A cable comes out at the back of a robot's shoulder joint and runs along the arm's rear support cheek. It needs a cover that moves with the cheek.

- Datum: the joint's axis on the cheek's flat rear face. "Along" is toward the arm.
- The cheek is 54 mm wide at the axis and narrows to 38 mm near its end, 60.5 mm along.
- It offers two M3 threads, 30 mm along and 14 mm either side.
- The cable is 3.9 mm thick. It leaves the joint within 16 mm of the axis, where it and its holder stand up to 12.5 mm off the face, plus the tie's thickness.
- The cable is tied down 36 mm along, and leaves toward the arm there in a 4.5 mm sleeve.
- The joint turns 182° under the cover while the cable's holder stands still.
- Knocks from falls; no steady load.
- 400 a year.

A thin, rounded hood with inner bosses and no steady load suits PA12 powder printing, which needs no tool.

The guard is 17 mm high over the axis with a 1.6 mm wall. That leaves about 15.4 mm inside, or nearly 3 mm over the cable for its tie. It is 54 mm wide there, like the cheek, and clear of the holder through the whole turn. Toward the arm, where the cable lies flat, it falls to 10 mm high and 38 mm wide. The end away from the arm is rounded off in plan and has no corner to catch.

Two 8.5 mm bosses stand on the cheek over its threads. Each leaves 3 mm under the head of an M3 × 8 screw, and the counterbore above is open so that a key reaches it. A slot 7 mm wide, starting 36 mm along, lets the 4.5 mm sleeve out at the end without pinching it.

The model, in FreeCAD:

```python
"""Shoulder guard. Covers the cable from the shoulder roll axis along the rear cheek.
The origin is on that axis, 31 mm in front of the cheek's rear face (x = -31); the guard rises from there toward -x, and +y is along, toward the arm."""

import math
import FreeCAD as App
import Part
from FreeCAD import Vector

CLEARANCE = 3.4
HEAD = 5.5
SHOULDER_CHEEK = -31  # outer face
SHOULDER_GUARD_ROWS = [(-27, 27, 17, 5), (15, 26, 16.5, 5), (46, 19, 10, 4)]  # y, half width, height, fullness
SPANS = 12
OUT = Vector(-1, 0, 0)


def spline(points, speed):
    """A cubic through points at even parameters, which leaves the frame and returns to it at right angles with that speed."""
    first, last = points[0] + OUT * (speed / 3), points[-1] + OUT * (speed / 3)
    diagonal = [3.5] + [4.0] * (SPANS - 3) + [3.5]
    poles = [p * 6 for p in points[1:-1]]
    poles[0] = poles[0] - first * 1.5
    poles[-1] = poles[-1] - last * 1.5
    for k in range(1, len(poles)):
        poles[k] = poles[k] - poles[k - 1] * (1 / diagonal[k - 1])
        diagonal[k] -= 1 / diagonal[k - 1]
    poles[-1] = poles[-1] * (1 / diagonal[-1])
    for k in range(len(poles) - 2, -1, -1):
        poles[k] = (poles[k] - poles[k + 1]) * (1 / diagonal[k])
    curve = Part.BSplineCurve()
    curve.buildFromPolesMultsKnots(
        [points[0], first] + poles + [last, points[-1]],
        [4] + [1] * (SPANS - 1) + [4],
        [float(k) for k in range(SPANS + 1)],
        False,
        3,
    )
    return curve.toShape()


def cross_section(y, half, top, n, mid):
    """The outline across Y at y: half the width at height mid, and top high. n: 2 an ellipse, 3 full, 6 nearly square."""
    high, fine = top - mid, []
    for k in range(401):
        t = k * math.pi / 400
        rise = abs(math.sin(t)) ** (2 / n) if 0 < k < 400 else 0
        across = half * math.copysign(abs(math.cos(t)) ** (2 / n), math.cos(t))
        fine.append(Vector(SHOULDER_CHEEK - mid - high * rise, y, -across))
    run = [0]
    for a, b in zip(fine, fine[1:]):
        run.append(run[-1] + (b - a).Length)
    points, i = [fine[0]], 0
    for k in range(1, SPANS):
        s = run[-1] * k / SPANS
        while run[i + 1] <= s:
            i += 1
        points.append(fine[i] + (fine[i + 1] - fine[i]) * ((s - run[i]) / (run[i + 1] - run[i])))
    points.append(fine[-1])
    return Part.Wire([spline(points, run[-1] / SPANS), Part.LineSegment(points[-1], points[0]).toShape()])


def rounded(row, depth, how):
    """Rows that close the end row over depth: a barrel about "z" (which narrows at its tip, for draft), or "flat" with an edge of that radius."""
    y, half, top, n = row
    out = []
    for f in (0.12, 0.2, 0.3, 0.4, 0.5, 0.6, 0.7, 0.8, 0.87, 0.93, 0.97, 0.99, 1):
        fy, fz = {"z": (f, 1 - (1 - f) ** 4 * 1.3), "flat": (1, 1)}[how]
        edge = abs(depth) * (1 - f) * (how == "flat")
        out.append((y + depth * (1 - math.sqrt(1 - f * f)), half * fy - edge, top * fz - edge, n))
    return out


def even(rows, count=20):
    """Rows at even steps, on curves that pass through the given ones and never overshoot them: a loft through uneven sections bulges."""
    steps = [math.hypot(b[0] - a[0], max(abs(b[1] - a[1]), abs(b[2] - a[2]))) for a, b in zip(rows, rows[1:])]
    rates = [[(v - u) / h for u, v in zip(a, b)] for a, b, h in zip(rows, rows[1:], steps)]
    slopes = [rates[0]]
    for a, b in zip(rates, rates[1:]):
        slopes.append([2 * p * q / (p + q) if p * q > 0 else 0 for p, q in zip(a, b)])
    slopes.append(rates[-1])
    out = []
    for i in range(count):
        s, k = i * sum(steps) / (count - 1), 0
        while k < len(steps) - 1 and s > steps[k]:
            s, k = s - steps[k], k + 1
        t, h = s / steps[k], steps[k]
        out.append([
            (1 + 2 * t) * (1 - t) ** 2 * a + t * (1 - t) ** 2 * h * p + t * t * (3 - 2 * t) * b + t * t * (t - 1) * h * q
            for a, b, p, q in zip(rows[k], rows[k + 1], slopes[k], slopes[k + 1])
        ])
    return out


def skin(rows, wall=0.0):
    """The guard's outer body, or with wall its room, which reaches 1 past the frame's face."""
    inset = []
    for k, (y, half, top, n) in enumerate(rows):
        a, b = rows[max(k - 1, 0)], rows[min(k + 1, len(rows) - 1)]
        lean_half, lean_top = ((b[i] - a[i]) / (b[0] - a[0]) for i in (1, 2))
        inset.append((y, half - wall * math.hypot(1, lean_half), top - wall * math.hypot(1, lean_top), n))
    first = (inset[0][0] + wall, *inset[0][1:])
    last = (inset[-1][0] - wall, *inset[-1][1:])
    closed = rounded(first, 26 - wall, "z") + inset[1:-1] + rounded(last, -(3 - wall), "flat")[::-1]
    mid = -1 if wall else 0
    return Part.makeLoft([cross_section(*r, mid) for r in even(closed)], True, False, False, 8)


SHOULDER_GUARD_SCREWS = [(30, 14), (30, -14)]  # y, z
GRIP = 3


def bosses(screws, d, outer, height=30):
    """Screw bosses that rise from the frame to a cover's wall."""
    return [Part.makeCylinder(d / 2, height, Vector(SHOULDER_CHEEK, y, z), OUT).common(outer) for y, z in screws]


guard = skin(SHOULDER_GUARD_ROWS).cut(skin(SHOULDER_GUARD_ROWS, 1.6))
guard = guard.fuse(bosses(SHOULDER_GUARD_SCREWS, 8.5, skin(SHOULDER_GUARD_ROWS, 0.8))).removeSplitter()

# Clearance holes, with counterbores sunk deep
for y, z in SHOULDER_GUARD_SCREWS:
    guard = guard.cut(Part.makeCylinder(CLEARANCE / 2, GRIP + 1, Vector(SHOULDER_CHEEK, y, z), OUT))
    guard = guard.cut(Part.makeCylinder((HEAD + 0.5) / 2, 15, Vector(SHOULDER_CHEEK - GRIP, y, z), OUT))

mouth = Part.makeBox(21, 24, 7, Vector(SHOULDER_CHEEK - 20, 36, -3.5))
mouth = mouth.makeFillet(3, [e for e in mouth.Edges if abs(e.Length - 21) < 1e-6])
guard = guard.cut(mouth)  # cable mouth

result = guard
Part.show(result)
```
